- Fixed lid over a sweeper's litter bin; carries filter, blower and air inlet.
- Datum: bin centre; x left, y rearward.
- Below: four 25 mm square steel posts at (±236, ±156); a bin seal 19 mm wide, centred on x ±285 and y ±115.
- Filter: 370 × 180 mm, centre (-50, 0), entering from below, with M4 fixings 410 × 140 mm apart. A steel box, 384 × 190 × 95 mm, stands airtight above it with the blower.
- Inlet tube: 42 mm bore at (205, 0). A hose cuff of 51 mm passes at (55, -172).
- Electronics panel: M5 at (±203, -223).
- Door switches, 36 × 14 mm, lengthwise at (±305, -69), M3 28 mm apart. Door cords at (±302, 11).
- Bin sensor at (225, 66), looking down, M3 28 mm apart.
- Room: x ±317, the opening in the robot's shell, which is lowered over the plate.
- Load: 3.1 kPa suction over the bin, about 410 N downward.
- 200 a year.

This is a flat part with many holes, so I cut it by laser from 3 mm S235. Steel welds directly to the posts, the inlet tube and the filter box, and those joints are then airtight.

The plate measures 624 × 412 mm. The door switches set its width: their outer sides end flush with its edges. At the rear it passes the posts by 8 mm, which leaves room for the weld, and at the front it has 12 mm beyond the panel's screws.

The filter's window is the weak place, 373 × 183 mm with 1.5 mm to spare all round. The box welded round it, with walls 95 mm high, replaces the stiffness that the cut takes away.

The cuff gets a 56 mm hole, so the hose doesn't rub. Pressed-in standoffs take the filter's screws, so it is changed from below. The sensor looks through an 8 mm hole. Small M3 threads are tapped in the sheet.

CAD program (CadQuery, mm):

```python
"""Blower plate. The bin's lid, which stays in the robot with the filter and the inlet.

Here y counts from the robot's drive axle, so the bin's centre lies at y = -31; the underside is at z = 0.
"""

import cadquery as cq

SIDES = (-1, 1)  # right, left
CLEAR = {3: 3.4, 4: 4.5, 5: 5.5, 6: 6.6, 8: 9}
STANDOFF = {3: 4.2, 4: 7.1}  # holes of self-clinching standoffs
STAY_HOLE = 5
STAY_ANCHOR = (302, -20)
DOOR_SWITCH_AT = (305, -100)
SHEET = 3
SENSOR_HOLES = 28
SPIGOT_X = 55
SPIGOT_D = 45
TUBE_WALL = 1.5
BIN_MIDDLE = -31
ROOF_HALF, ROOF_Y = 312, (-266, 146)
FILTER_X = -50
FILTER = (370, 180, 60)
FILTER_PLAY = 3
FILTER_HOLES = (410, 140)
INLET_X = 205
HOSE_BORE = 40
HOSE_D = 46
HOSE_Y = -203
CUFF_D = SPIGOT_D + HOSE_D - HOSE_BORE
BIN_SENSOR_AT = (225, 35)
PANEL_Y = -236
PANEL_FLANGE = 28
PANEL_SCREW_X = 203


def window(middle, size, r):
    return cq.Workplane("XY", origin=(*middle, 0)).rect(*size).extrude(SHEET).edges("|Z").fillet(r)


def grid(size, middle=(0, 0)):
    return [(middle[0] + a * size[0] / 2, middle[1] + b * size[1] / 2) for a in SIDES for b in SIDES]


PANEL_TOP_SCREWS = [(side * PANEL_SCREW_X, PANEL_Y - PANEL_FLANGE + 10) for side in SIDES]


def sensor_screws(*middles):
    return [(x + side * SENSOR_HOLES / 2, y) for x, y in middles for side in SIDES]


FILTER_SCREWS = grid(FILTER_HOLES, (FILTER_X, BIN_MIDDLE))
DOOR_SWITCHES = [(side * DOOR_SWITCH_AT[0], DOOR_SWITCH_AT[1]) for side in SIDES]
STAY_ANCHORS = [(side * STAY_ANCHOR[0], STAY_ANCHOR[1]) for side in SIDES]

switch_screws = [(x, y + side * SENSOR_HOLES / 2) for x, y in DOOR_SWITCHES for side in SIDES]

plate = window((0, sum(ROOF_Y) / 2), (2 * ROOF_HALF, ROOF_Y[1] - ROOF_Y[0]), 12)
plate = plate.cut(window((FILTER_X, BIN_MIDDLE), [size + FILTER_PLAY for size in FILTER[:2]], 8))
for d, points in (
    (SPIGOT_D - 2 * TUBE_WALL, [(INLET_X, BIN_MIDDLE)]),
    (CUFF_D + 5, [(SPIGOT_X, HOSE_Y)]),
    (STANDOFF[4], FILTER_SCREWS),
    (CLEAR[5], PANEL_TOP_SCREWS),
    (STAY_HOLE, STAY_ANCHORS),
    (8, [BIN_SENSOR_AT]),
    (3, sensor_screws(BIN_SENSOR_AT) + switch_screws),
):
    plate = plate.cut(cq.Workplane("XY").pushPoints(points).circle(d / 2).extrude(SHEET))

result = plate
```
